A slim post stands at the edge of a toy carousel's walkway. Near its upper end it passes through a round 5.1 mm hole in a fixed beam, whose underside is 72 mm above the table and which keeps it upright. It needs a foot on the table.
- Datum: the post's axis at table level; x and y level.
- The post is a cross axle, 4.9 mm over the tips with 1.8 mm webs along x and y. It reaches down to the table, and a child pushes it in and out with less than 30 N.
- A 7 mm bush on the post rests on the foot at z = 9.
- A walkway beam runs along y above x = 18, its underside at z = 9. One upright 5.0 mm pin with a 6.0 mm collar joins it to the foot at (18, 9).
- Other beams at table level have faces at y = 22.5 and, from x = 13.6 on, at y = −4.5.
- The foot must not turn about its single pin.
- Yearly need: 50,000.

One pin alone leaves the foot free to turn, so something else has to stop it. The foot is an L, 8.9 mm wide and 9 mm high. One side lies under the walkway beam and spans y = −4.45 to 22.45, with 0.05 mm to the neighbour at each end. The other side, equally long, reaches out to the post. If the foot turns one way, its flat side at y = −4.45 meets the beam there. The other way a round outer corner would swing clear of that beam; only the post, held above, would resist, and it is too slender for that. With 19 mm⁴ of section in acetal (2800 MPa) and 67.5 mm free, 1 N at its lower end bends it by 67.5³ / (3 × 2800 × 19) = 1.9 mm, and the foot would turn by over 5°. The outer corner is therefore square, out to x = 22.45 at y = −4.45, and meets the same beam after 0.65°.

The side under the walkway beam has three pin holes at 9 mm pitch, of which the middle one is used here. The cross hole runs through the full height, to give the post the longest hold. It clears the axle, and two pads pinch the tips by 0.05 mm. A pocket beside it, open below, frees that wall to spring.

The cell between post and corner is hollowed from below under a 1.5 mm top. All openings run vertically, so the foot is injection moulded in ABS without slides.

The part in FreeCAD (millimetres):

```python
"""Post foot. The origin is on the post's axis at half the foot's height, 4.5 mm above the table."""

import FreeCAD as App
import Part
from FreeCAD import Vector
from math import atan2, cos, degrees, radians, sin, tan

PITCH = 9
HALF = PITCH / 2
LINK_WIDTH = 8.9
DRAFT = 0.6  # degrees
HOLE = 5.1
SINK, SINK_DEPTH = 6.2, 1.1  # counterbore for a pin's collar or barbs
EAR_REACH, EAR_SHORT, EAR_WIDTH = 3.8, 3.35, 2  # an ear toward the beam's end is short
AXLE, AXLE_WEB = 4.9, 1.8  # cross axle: over the tips, and one web
AXLE_PLAY = 0.06
PAD_RAMP = 0.6
BEAM_PAD = 0.6
BEAM_GRIP = 0.05
LEAD_IN = 0.4
CORING = [(-2, 3.3), (2, 3.3), (0.8, 2.1), (-0.8, 2.1)]  # coring of the round-ended beams, between two holes
CORING_DEPTH = 3.6
RELIEF = [(1.9, 3.3), (3.5, 0.8), (3.5, -0.8), (1.9, -3.3), (6.5, -3.3), (4.7, -0.8), (4.7, 0.8), (6.5, 3.3)]  # beside a cross hole, whose wall it frees
CLOSED_TOP = 1.5
SLOPE = tan(radians(DRAFT))
INNER_RADIUS = 0.005  # where an inner corner's draft cone starts
UP = Vector(0, 0, 1)


def arc(x, y, radius, start, end):
    """Three points of an arc, between two angles in degrees."""
    return [(x + radius * cos(radians(a)), y + radius * sin(radians(a))) for a in (start, (start + end) / 2, end)]


def closed_wire(corners, z):
    """Lines from corner to corner; a corner is one point, or three points of an arc."""
    corners = [[Vector(x, y, z) for x, y in corner] for corner in corners]
    edges = []
    for corner, following in zip(corners, corners[1:] + corners[:1]):
        if len(corner) == 3:
            edges.append(Part.Arc(*corner).toShape())
        edges.append(Part.LineSegment(corner[-1], following[0]).toShape())
    return Part.Wire(edges)


def inset_polygon(points, inset):
    """The corners of an anticlockwise polygon drawn in by so much, with its inner corners round."""
    corners = []
    for before, here, after in zip(points[-1:] + points[:-1], points, points[1:] + points[:1]):
        heading = degrees(atan2(here[1] - before[1], here[0] - before[0]))
        leaving = degrees(atan2(after[1] - here[1], after[0] - here[0]))
        turn = (leaving - heading + 180) % 360 - 180
        middle = radians(heading + 90 + turn / 2)
        shift = (inset if turn > 0 else -INNER_RADIUS) / cos(radians(turn / 2))
        x, y = here[0] + shift * cos(middle), here[1] + shift * sin(middle)
        if turn > 0:
            corners.append([(x, y)])
        else:
            corners.append(arc(x, y, INNER_RADIUS + inset, heading + 90, heading + 90 + turn))
    return corners


def drafted_pocket(points, depth):
    """A pocket from the lower face up."""
    return Part.makeLoft([
        closed_wire(inset_polygon(points, 0), -HALF),
        closed_wire(inset_polygon(points, depth * SLOPE), depth - HALF),
    ], True, True)


def both_ways(shape):
    return shape.fuse(shape.mirror(Vector(0, 0, 0), UP)).removeSplitter()


def placed(shape, x, y, angle):
    return shape.transformed(App.Placement(Vector(x, y, 0), App.Rotation(UP, angle)).toMatrix())


def ear_outline(back, ahead, inset, z):
    side, radius = EAR_WIDTH / 2 - 0.5, 0.5 - inset
    return closed_wire([
        arc(ahead - 0.5, side, radius, 0, 90),
        arc(0.5 - back, side, radius, 90, 180),
        arc(0.5 - back, -side, radius, 180, 270),
        arc(ahead - 0.5, -side, radius, 270, 360),
    ], z)


def pin_hole(back=EAR_REACH, ahead=EAR_REACH):
    """The room of one pin hole along z, drafted from its waist, with a counterbore and two ears along x at each face."""
    inset = SINK_DEPTH * tan(radians(1))
    floor = HALF - SINK_DEPTH
    hole = Part.makeCone(HOLE / 2, HOLE / 2 + HALF * SLOPE, HALF)
    sink = Part.makeCone(SINK / 2 - inset, SINK / 2, SINK_DEPTH, Vector(0, 0, floor))
    ears = Part.makeLoft([ear_outline(back, ahead, inset, floor), ear_outline(back, ahead, 0, HALF)], True, True)
    return both_ways(hole.multiFuse([sink, ears]))


def tapered_cross(less, change, length):
    """A cross from z = 0 up that grows by so much over its length."""
    tips, web = (AXLE - less) / 2, (AXLE_WEB - less) / 2
    profile = Part.makePolygon([
        Vector(-AXLE, -web, 0),
        Vector(-AXLE, web, 0),
        Vector(-AXLE, web + change / 2, length),
        Vector(-AXLE, -web - change / 2, length),
        Vector(-AXLE, -web, 0),
    ])
    arm = Part.Face(profile).extrude(Vector(2 * AXLE, 0, 0))
    cone = placed(Part.makeCone(tips, tips + change / 2, length), 0, 0, 45)
    return arm.fuse(placed(arm, 0, 0, 90)).removeSplitter().common(cone)


def mouth():
    """The lead-in of a cross hole that opens at the upper face."""
    height = LEAD_IN + 0.2
    return Part.makeCone(AXLE_WEB - LEAD_IN, AXLE_WEB + 0.2, height, Vector(0, 0, HALF - height))


def pads(z, land, grip):
    """Two ramped pads at that height, which pinch the axle's tips on x."""
    face, back, reach = (AXLE - grip) / 2, AXLE / 2 + 0.15, land / 2 + PAD_RAMP
    profile = Part.makePolygon([
        Vector(face, -AXLE_WEB, z - land / 2),
        Vector(back, -AXLE_WEB, z - reach),
        Vector(back, -AXLE_WEB, z + reach),
        Vector(face, -AXLE_WEB, z + land / 2),
        Vector(face, -AXLE_WEB, z - land / 2),
    ])
    pad = Part.Face(profile).extrude(Vector(0, 2 * AXLE_WEB, 0))
    return [pad, placed(pad, 0, 0, 180)]


def beam_cross_hole():
    """The room of a cross hole through a beam, drafted from its waist, where two pads pinch the axle."""
    half = tapered_cross(-AXLE_PLAY, PITCH * SLOPE, HALF).fuse(mouth())
    return both_ways(half).cut(pads(0, BEAM_PAD, BEAM_GRIP))


def link_outline(inset, z):
    """The foot's L: two round ends, and a square outer corner."""
    far, side = 2 * PITCH, LINK_WIDTH / 2
    reach = side - inset
    return closed_wire([
        arc(0, 0, reach, 90, 270),
        [(far + reach, -reach)],  # this cell's outer corner meets the beam beside it, which keeps the foot from turning
        arc(far, far, reach, 0, 180),
        arc(far - side - INNER_RADIUS, side + INNER_RADIUS, INNER_RADIUS + inset, 0, -90),
    ], z)


rooms = []

# pin holes
for y, back, ahead in (
    (2 * PITCH, EAR_SHORT, EAR_REACH),
    (PITCH, EAR_REACH, EAR_REACH),
    (0, EAR_REACH, EAR_SHORT),
):
    rooms.append(placed(pin_hole(back, ahead), 2 * PITCH, y, -90))

# coring between the holes, from below only beside the closed one
lower = drafted_pocket(CORING[::-1], CORING_DEPTH)
upper = lower.mirror(Vector(0, 0, 0), UP)
for y in (3 * HALF, HALF):
    for angle in (-90, 90):
        rooms += [placed(pocket, 2 * PITCH, y, angle) for pocket in (lower, upper)]
rooms.append(placed(lower, 3 * HALF, 0, 180))

# cross hole, and the window that frees its wall on +x; under a closed top it is a pocket
rooms.append(beam_cross_hole())
rooms.append(drafted_pocket(RELIEF, PITCH - CLOSED_TOP))

# closed hole
rooms.append(Part.makeCone(HOLE / 2, HOLE / 2 - 0.15, PITCH - CLOSED_TOP, Vector(PITCH, 0, -HALF)))

beam = Part.makeLoft([link_outline(0, -HALF), link_outline(PITCH * SLOPE, HALF)], True, True)
result = beam.cut(rooms).removeSplitter()
Part.show(result)
```
